The icing of a cupcake-shaped lip balm pot is its lid, and the pot hangs by it. Heights are from the pot's flat deck, where the lid stops. The neck is 26.6 mm across and 5.3 mm high, open 24.2 mm, with one turn of right-hand thread: 2.5 mm pitch, 27.8 mm across, centred from 1.5 to 4.0 mm up. A foam disc, 28.4 by 2 mm, must stay in the lid and be squeezed by a third. Below the deck is a band 36.1 mm across and 3.7 mm high. A hanging eye sits on an axis tilted 40°, which crosses the lid's axis 1 mm up. Its 7.6 mm collar rests 15.3 mm out along it, and its 3.4 mm stem, with flats 2.8 mm apart, is headed from inside by an 8 mm tool over a 1.5 mm wall. It pulls with 30 N. We need 200,000 a year, from a cheap tool.

A cheap tool means no unscrewing core, so the thread must strip off. PP stretches enough: the ridge is 27.0 mm across in a 28.2 mm bore, a stretch of 4.4%, and it still overlaps the neck's thread by 0.4 mm a side.

A shoulder 6.65 mm up backs the foam over all but the inmost 0.3 mm of the neck's rim and leaves it 1.35 mm. The bore, about 28.1 mm there, grips the disc.

The dome's wall is 1.6 mm. At the eye it has a shallow seat outside and a flat inside, wide enough for the 8 mm tool. The hole's flats lie along the draw, so the two mould halves can shut on each other in it.

A wavy flange lands on the deck. Its one drip, 11 mm wide, hangs over the band with at least 0.35 mm of room and gives the thumb a grip. The raised drizzle is drafted by 1° to leave the mould.

CAD program (CadQuery, mm):

```python
"""Lid."""

import math

import cadquery as cq

DRAFT = math.tan(math.radians(1))
CORNER = 0.3  # small radii inside the mouldings
BAND_R = 18
POT_WALL, NECK_R, NECK_H = 1.2, 13.3, 5.3
WELL_R = NECK_R - POT_WALL
PITCH, THREAD_DEPTH, THREAD_PLAY = 2.5, 0.6, 0.2
RIDGE_ROOT, RIDGE_CREST, ROOTED = 1.25, 0.45, 0.25
THREAD_SPAN, RUN_OUT, THREAD_Z = 360, 15, 0.8
FLANK = (RIDGE_ROOT - RIDGE_CREST) / 2 / THREAD_DEPTH
BORE_R = NECK_R + THREAD_DEPTH + THREAD_PLAY
LINER_T = 2
SQUEEZE = 0.65
SHOULDER_Z, SHOULDER_R = NECK_H + LINER_T - SQUEEZE, WELL_R + CORNER
DOME_R, DOME_Z = 16.25, 1
DOME_WALL = 1.6
FLANGE_T, FLANGE_ROUND, FLANGE_BLEND, FLANGE_DRAFT = 1.7, 0.8, 0.4, math.tan(math.radians(3))
WAVE_LOW = 16.7
WAVES = [(167, 18), (179, 17.5), (192, WAVE_LOW), (204, 17.6), (215, 19.1), (224, 19.6), (232, 19.7),
         (240, 19.6), (248, 19), (254, 17.6), (262, WAVE_LOW), (272, 17.1), (282, 17.4), (307, WAVE_LOW),
         (332, 17.4), (359, WAVE_LOW), (23, 17.9)]  # bearing, radius
BACK_WAVES = [(47, WAVE_LOW), (71, 17.6), (95, WAVE_LOW), (119, 17.6), (143, WAVE_LOW)]
DRIP_AT, DRIP_W, DRIP_DROP = 232, 11, 3.7
DRIP_PLAY = 0.4
FACING = -45  # the zigzag runs toward the eyelet, on this bearing
RIB_W, RIB_H, RIB_ROUND, RIB_FORK = 1.2, 0.7, 0.35, 0.2
RIB_Z, RIB_DRAFT = 9, 1  # the strokes have their full width at this height, and narrow upward by degrees a side
FRONT_TIPS = [(-9.7, -6.8), (-4.9, -11.2), (2.1, -12.5), (8.6, -9.9), (12.6, -4.4)]
BACK_TIPS = [(-9.5, 7.5), (-3.4, 11), (3.9, 10.5), (10.8, 6)]
BOWS = [0.1, -0.2, 0.1, 0, -0.1, -0.2, 0.4, -0.6]  # how far each stroke of drizzle bends
EYE_TILT, SEAT_AT = 40, 15.3  # from the dome's top and from its centre
COLLAR_D = 7.6
COLLAR_T = 1.7
SEAT_PLAY = 0.15
STEM_D, STEM_FLATS, STEM_PLAY, GRIP, PAD_R = 3.4, 2.8, 0.1, 1.5, 5
FLARE = math.tan(math.radians(EYE_TILT + 1))  # the seat's uphill wall opens along the draw
SEAT = (cq.Location((0, 0, DOME_Z)) * cq.Location((0, 0, 0), (0, 0, 1), FACING)
        * cq.Location((0, 0, 0), (0, 1, 0), EYE_TILT) * cq.Location((0, 0, SEAT_AT)))


def thread_ridge(root_r, way, z):
    """One turn of thread with a ramp at each end; way is 1 on a neck and -1 in a bore."""
    def section(angle, depth=THREAD_DEPTH):
        foot, crest, h = root_r - way * ROOTED, root_r + way * depth, z + PITCH * angle / 360
        half = RIDGE_CREST / 2 + (depth + ROOTED) * FLANK
        points = [(foot, h - half), (crest, h - RIDGE_CREST / 2), (crest, h + RIDGE_CREST / 2), (foot, h + half)]
        wire = cq.Wire.makePolygon([cq.Vector(r, 0, y) for r, y in points], close=True)
        return wire.moved(cq.Location((0, 0, 0), (0, 0, 1), angle))

    path = cq.Wire.makeHelix(PITCH, PITCH * THREAD_SPAN / 360, root_r, center=cq.Vector(0, 0, z))
    ridge = cq.Workplane(obj=section(0)).toPending().sweep(path, isFrenet=True)
    for end, tip in ((0, -RUN_OUT), (THREAD_SPAN, THREAD_SPAN + RUN_OUT)):
        ridge = ridge.union(cq.Solid.makeLoft([section(end), section(tip, -ROOTED / 2)], True))
    return ridge


def wavy_column():
    """The flange's outline with its draft, carried down past the drip."""
    outlines = []
    for z in (-DRIP_DROP - 1, FLANGE_T):
        points = []
        for angle, r in BACK_WAVES + WAVES:
            a, drafted = math.radians(angle), r - z * FLANGE_DRAFT
            points.append(cq.Vector(drafted * math.cos(a), drafted * math.sin(a), z))
        outlines.append(cq.Wire.assembleEdges([cq.Edge.makeSpline(points, periodic=True)]))
    return cq.Workplane(obj=cq.Solid.makeLoft(outlines, True))


def lid_flange():
    """The wavy flange, with the drip that hangs over the band."""
    inside = BAND_R + DRIP_PLAY
    cone = cq.Solid.makeCone(inside + 2 * DRIP_DROP * DRAFT, inside - 2 * DRIP_DROP * DRAFT, 4 * DRIP_DROP,
                             pnt=cq.Vector(0, 0, -2 * DRIP_DROP))
    extent = (
        cq.Workplane("YZ")
        .ellipse(DRIP_W / 2, DRIP_DROP)
        .extrude(2 * BAND_R)
        .rotate((0, 0, 0), (0, 0, 1), DRIP_AT)
        .cut(cone)
        .union(cq.Workplane().rect(4 * BAND_R, 4 * BAND_R).extrude(2 * FLANGE_T))
    )
    return wavy_column().faces(">Z").edges().fillet(FLANGE_ROUND).intersect(extent)


def bend(stroke):
    """The centre of a bent stroke, and its radius, which is negative where the stroke turns left."""
    start, end, bow = stroke
    chord = end - start
    right = cq.Vector(chord.y, -chord.x).normalized()
    radius = bow / 2 + chord.Length**2 / 8 / bow
    return (start + end) * 0.5 + right * (radius - bow), radius


def beside(stroke, point):
    """How far a point lies to the right of a stroke's centreline, and the direction square to it."""
    start, end, bow = stroke
    if not bow:
        chord = end - start
        right = cq.Vector(chord.y, -chord.x).normalized()
        return (point - start).dot(right), right
    centre, radius = bend(stroke)
    ray, way = point - centre, math.copysign(1, bow)
    return radius - way * ray.Length, ray.normalized() * -way


def stroke_joint(before, after):
    """Start, middle and end of the arc that joins the right sides of two strokes."""
    centre, reach = after[0], RIB_W / 2
    if (before[1] - before[0]).cross(after[1] - after[0]).z < -1e-6:  # inside a fork
        reach = -RIB_FORK
        for _ in range(20):
            (d1, n1), (d2, n2) = beside(before, centre), beside(after, centre)
            g1, g2 = RIB_W / 2 + RIB_FORK - d1, RIB_W / 2 + RIB_FORK - d2
            step = cq.Vector(g1 * n2.y - g2 * n1.y, g2 * n1.x - g1 * n2.x)
            centre = centre + step * (1 / n1.cross(n2).z)
    n1, n2 = beside(before, centre)[1], beside(after, centre)[1]
    onward = cq.Vector(n2.y - n1.y, n1.x - n2.x).normalized()
    return centre + n1 * reach, centre + onward * abs(reach), centre + n2 * reach


def stroke_side(stroke, start, end):
    """The right side of a stroke, concentric with its left side."""
    if not stroke[2]:
        return cq.Edge.makeLine(start, end)
    centre, radius = bend(stroke)
    angles = [math.degrees(math.atan2(p.y - centre.y, p.x - centre.x)) for p in (start, end)]
    if stroke[2] > 0:  # runs clockwise
        angles.reverse()
    return cq.Edge.makeCircle(abs(radius - RIB_W / 2), centre, cq.Vector(0, 0, 1), angles[0], angles[1])


def lid_drizzle():
    """A zigzag rib whose sides are drafted along the draw."""
    tips = [tip for pair in zip(FRONT_TIPS, BACK_TIPS) for tip in pair] + FRONT_TIPS[-1:]
    tips = [cq.Vector(*tip) for tip in tips]
    strokes = list(zip(tips, tips[1:], BOWS))
    strokes += [(end, start, -bow) for start, end, bow in reversed(strokes)]  # there and back, round the outline
    joints = [stroke_joint(before, after) for before, after in zip(strokes[-1:] + strokes, strokes)]

    edges = []
    for stroke, joint, following in zip(strokes, joints, joints[1:] + joints[:1]):
        edges.append(cq.Edge.makeThreePointArc(*joint))
        edges.append(stroke_side(stroke, joint[2], following[0]))
    plan = cq.Wire.assembleEdges(edges).moved(cq.Location((0, 0, RIB_Z)))

    ball = cq.Workplane(cq.Plane((0, 0, DOME_Z), (0, 0, -1), (0, -1, 0))).sphere(DOME_R + RIB_H)
    return (
        cq.Workplane(obj=plan)
        .toPending()
        .extrude(DOME_Z + DOME_R + 2 * RIB_H - RIB_Z, taper=RIB_DRAFT)
        .intersect(ball)
        .faces("%SPHERE")
        .edges()
        .fillet(RIB_ROUND)
    )


def stem_section(play=0):
    """Round, with two flats that keep the eye from turning"""
    r, y = STEM_D / 2 + play, STEM_FLATS / 2 + play
    x = math.sqrt(r**2 - y**2)
    return (
        cq.Workplane()
        .moveTo(-x, -y)
        .lineTo(x, -y)
        .threePointArc((r, 0), (x, y))
        .lineTo(-x, y)
        .threePointArc((-r, 0), (-x, -y))
        .close()
    )


def lid_seat():
    """The eyelet's seat, and the chamfered hole for its stem."""
    rims = [
        cq.Wire.makeCircle(COLLAR_D / 2 + SEAT_PLAY + z * FLARE / 2, cq.Vector(-z * FLARE / 2, 0, z), cq.Vector(0, 0, 1))
        for z in (0, COLLAR_T)
    ]
    seat = (
        cq.Workplane(obj=cq.Solid.makeLoft(rims, True))
        .union(stem_section(STEM_PLAY).extrude(-GRIP))
        .edges(cq.selectors.BoxSelector((-STEM_D, -STEM_D, -CORNER), (STEM_D, STEM_D, CORNER), boundingbox=True))
        .chamfer(CORNER)
    )
    return cq.Workplane(obj=seat.val().moved(SEAT))


taper = SHOULDER_Z * DRAFT / 2
diagonal = math.sqrt(0.5)
lid = (
    cq.Workplane("XZ")
    .lineTo(math.sqrt(DOME_R**2 - DOME_Z**2), 0)
    .threePointArc((DOME_R * diagonal, DOME_Z + DOME_R * diagonal), (0, DOME_Z + DOME_R))
    .close()
    .revolve(360, (0, 0, 0), (0, 1, 0))
    .union(lid_flange())
)
lid = (
    lid.faces("%SPHERE")
    .edges(cq.selectors.BoxSelector((-2 * BAND_R, -2 * BAND_R, DOME_Z), (2 * BAND_R, 2 * BAND_R, FLANGE_T + CORNER)))
    .fillet(FLANGE_BLEND)
    .union(lid_drizzle().rotate((0, 0, 0), (0, 0, 1), FACING))
)

# Hollow: threaded bore, shoulder for the liner, the vault, and a flat for the eyelet's staked head
lean = math.radians(1)
setback = CORNER * math.tan((math.pi / 2 - lean) / 2)  # from the bore's top corner to the ends of its rounding
vault_r = DOME_R - DOME_WALL
wall_r = SHOULDER_R + (SHOULDER_Z - DOME_Z) * DRAFT  # the drafted wall, level with the dome's centre
round_r = vault_r - DOME_WALL  # from the dome's centre to that of the rounding between wall and vault
spring = lean + math.acos((wall_r * math.cos(lean) - DOME_WALL) / round_r)  # where the vault meets the rounding
middle = (spring + math.pi / 2) / 2
hollow = (
    cq.Workplane("XZ")
    .lineTo(BORE_R + taper, 0)
    .lineTo(BORE_R - taper + setback * math.sin(lean), SHOULDER_Z - setback * math.cos(lean))
    .tangentArcPoint((BORE_R - taper - setback, SHOULDER_Z), relative=False)
    .lineTo(SHOULDER_R, SHOULDER_Z)
    .lineTo(round_r * math.cos(spring) + DOME_WALL * math.cos(lean),
            DOME_Z + round_r * math.sin(spring) + DOME_WALL * math.sin(lean))
    .tangentArcPoint((vault_r * math.cos(spring), DOME_Z + vault_r * math.sin(spring)), relative=False)
    .threePointArc((vault_r * math.cos(middle), DOME_Z + vault_r * math.sin(middle)), (0, DOME_Z + vault_r))
    .close()
    .revolve(360, (0, 0, 0), (0, 1, 0))
    .cut(cq.Workplane(cq.Plane(SEAT)).circle(PAD_R).extrude(-GRIP))
)

result = lid.cut(hollow).cut(lid_seat()).union(thread_ridge(BORE_R, -1, THREAD_Z))
```
